Eight cables and hoses, up to 10 mm thick, climb the outside of a measuring machine's main leg. They need a cover that can come off for repairs.

Datum: the leg's centre line and a level 2 mm above the underside of the deck on which the leg stands.
- The leg's outer wall is at x 205. Eight spacers stand on it, their tapped M5 ends at x 295, y ±250, at heights of 228, 828, 1,428 and 1,618 mm.
- A shelf with three cable couplers stands out from the same wall to x 257, at a height of 678 mm and from y 20 to 120.
- The rest of the leg is clad by a casing, 700 mm wide in y, which ends at x 222.
- The deck reaches to x 281 and y ±340.
- The beam's covers begin 1,649 mm up.
- A handrail's fittings begin at x 410, and a hand must fit between.

One person should be able to lift the cover off. The leg travels; 20 machines a year.

The cover continues the leg's casing, so it takes the casing's 700 mm width and starts 1 mm from its edge, at x 223. From there it is a plain U, 74 mm deep, whose outer wall, from x 295 to 297, rests on the spacers. That leaves 113 mm to the handrail's fittings, and 110 at the screw heads.

It is one sheet of 2 mm 5052 aluminium, laser-cut, bent twice and powder-coated. At 7.3 kg one person can hold it while the screws come out; in steel it would weigh three times as much. Both bends have an outside radius of 20 mm, since a hand on the rail may meet this side.

The height of 1,648 mm leaves a 1 mm seam under the beam's covers. The lower end slips over the deck's edge with 14 mm to spare outside and 8 at front and rear. Eight 5.5 mm holes match the spacers. Behind the outer wall 90 mm of depth stay free for cables and their bends, except at the couplers' shelf, which the cover clears by 38 mm.

The model, in CadQuery:

```python
"""Cable duct. The dark side of the wide leg, behind which the cables rise."""

import cadquery as cq

CLEAR = {3: 3.4, 4: 4.5, 5: 5.5, 6: 6.6, 8: 9, 10: 11, 12: 13.5}  # ISO 273, medium
CASING_T = 2
CASING_Z = (722, 2370)
WIDE_CASING, DUCT_OUT, DUCT_R = (222, 350), 297, 20
WIDE_CASING_SCREWS = [(y, z) for y in (-250, 250) for z in (950, 1550, 2150, 2340)]
SEAM = 1


def width(span):
    return span[1] - span[0]


CASING_HEIGHT = width(CASING_Z)

x, y = WIDE_CASING[0] + SEAM, WIDE_CASING[1]
inside = (
    cq.Workplane("XY", origin=(x, 0, 0))
    .box(DUCT_OUT - CASING_T - x, 2 * (y - CASING_T), CASING_HEIGHT, centered=(False, True, False))
    .edges("|Z and >X")
    .fillet(DUCT_R - CASING_T)
)
screw_holes = (
    cq.Workplane("YZ", origin=(DUCT_OUT, 0, 0))
    .pushPoints([(v, z - CASING_Z[0]) for v, z in WIDE_CASING_SCREWS])
    .circle(CLEAR[5] / 2)
    .extrude(-CASING_T)
)
duct = (
    cq.Workplane("XY", origin=(x, 0, 0))
    .box(DUCT_OUT - x, 2 * y, CASING_HEIGHT, centered=(False, True, False))
    .edges("|Z and >X")
    .fillet(DUCT_R)
    .cut(inside)
    .cut(screw_holes)
)

result = duct
```
